This wall closes the rear of a welded aluminium box and ties the removable floor to it, 600 a year, for dry indoor use. From the box's lower edge and middle line, the shell is 124.2 mm wide inside, and its hollow top comes down to 103.5 mm at the middle; the floor's upper face lies at 5.7 mm. The floor's two M4 screws come up from below 14 mm ahead of the rear face and 32 mm either side, and two M4 foot studs 45 mm either side; the screws bring in a fore-and-aft thrust of up to 375 N from a self-locking actuator, on which a strong wrist's 15 N m acts at a lever of 40 mm, and an aerial with a 10 mm stud goes through the wall 42 mm to the far side and 60 mm up.

Thrust from the floor has to reach the shell, so wall and screw flange are one piece of 2.66 mm aluminium, laser-cut, folded once and welded round its edge. The outline follows the inside of the shell with a 0.1 mm gap, hollow top included, which places the wall for welding.

The flange runs 23 mm forward on top of the floor. It takes four self-clinching M4 nuts in 5.4 mm holes, so the floor can come off again and again without wearing a thread in soft sheet. At 14 mm from the rear face, a 7.9 mm nut keeps 4.7 mm from the end of the bend. Each screw passes on up to 188 N.

The aerial's hole is 10.2 mm. It is the only opening in the upright face.

The part in OpenSCAD (millimetres):

```openscad
// Rear wall.

$fn = 360;

SHELL_T = 1.9;
SHEET_T = 2.66;
WELD_GAP = 0.1;
M4_CLINCH = 5.4;
BOX_W = 128;
BOX_H = 136;
TROUGH_SLOPE = 51;  // degrees, at the ridges
TROUGH_LAND = 4;  // flat between ridge and hollow, for the brake's die
BASE_Z = 3;
REAR_FLANGE = 23;
BASE_SCREW_X = 14;
BASE_SCREW_Y = 32;
FOOT_Y = 45;  // in line with the base's rear screws
AERIAL_Y = 42;
AERIAL_Z = 60;
AERIAL_HOLE = 10.2;

RIDGE_R = 2 * SHELL_T;
TROUGH_Y = BOX_W / 2 - RIDGE_R * (1 + sin(TROUGH_SLOPE)) - TROUGH_LAND * cos(TROUGH_SLOPE);
TROUGH_R = TROUGH_Y / sin(TROUGH_SLOPE);
FLOOR_Z = BASE_Z + SHEET_T;
SIDES = [-1, 1];  // near, far
eps = 0.01;

// Points on an arc, from one angle to the other.
function arc(centre, r, from, to) =
    let (n = ceil($fn * abs(to - from) / 360))
    [for (i = [0:n]) let (a = from + (to - from) * i / n) centre + r * [cos(a), sin(a)]];

// The room in the shell, seen along the box.
module shell_inside() {
    gap = SHELL_T + WELD_GAP;
    side = BOX_W / 2 - gap;
    ridge_y = BOX_W / 2 - RIDGE_R;
    ridge_z = BOX_H - RIDGE_R;
    trough_z = ridge_z + (RIDGE_R + TROUGH_R) * cos(TROUGH_SLOPE) - TROUGH_LAND * sin(TROUGH_SLOPE);
    polygon(concat(
        [[-side, 0]],
        arc([-ridge_y, ridge_z], RIDGE_R - gap, 180, 90 - TROUGH_SLOPE),
        arc([0, trough_z], TROUGH_R + gap, 270 - TROUGH_SLOPE, 270 + TROUGH_SLOPE),
        arc([ridge_y, ridge_z], RIDGE_R - gap, 90 + TROUGH_SLOPE, 0),
        [[side, 0]]
    ));
}

// The bent sheet, seen along its bend.
module wall_section(t, flange) {
    bend = [2 * t, FLOOR_Z + 2 * t];
    polygon(concat(
        [[0, BOX_H]],
        arc(bend, 2 * t, 180, 270),
        [[flange, FLOOR_Z], [flange, FLOOR_Z + t]],
        arc(bend, t, 270, 180),
        [[t, BOX_H]]
    ));
}

module wall_blank() {
    intersection() {
        rotate([90, 0, 0])
            linear_extrude(BOX_W, center = true)
                wall_section(SHEET_T, REAR_FLANGE);
        translate([-1, 0, 0])
            rotate([90, 0, 90])
                linear_extrude(REAR_FLANGE + 2)
                    shell_inside();
    }
}

difference() {
    wall_blank();

    for (y = [BASE_SCREW_Y, FOOT_Y], s = SIDES)
        translate([BASE_SCREW_X, s * y, FLOOR_Z - eps])
            cylinder(d = M4_CLINCH, h = SHEET_T + 2 * eps);

    translate([-eps, AERIAL_Y, AERIAL_Z])
        rotate([90, 0, 90])
            cylinder(d = AERIAL_HOLE, h = SHEET_T + 2 * eps);
}
```
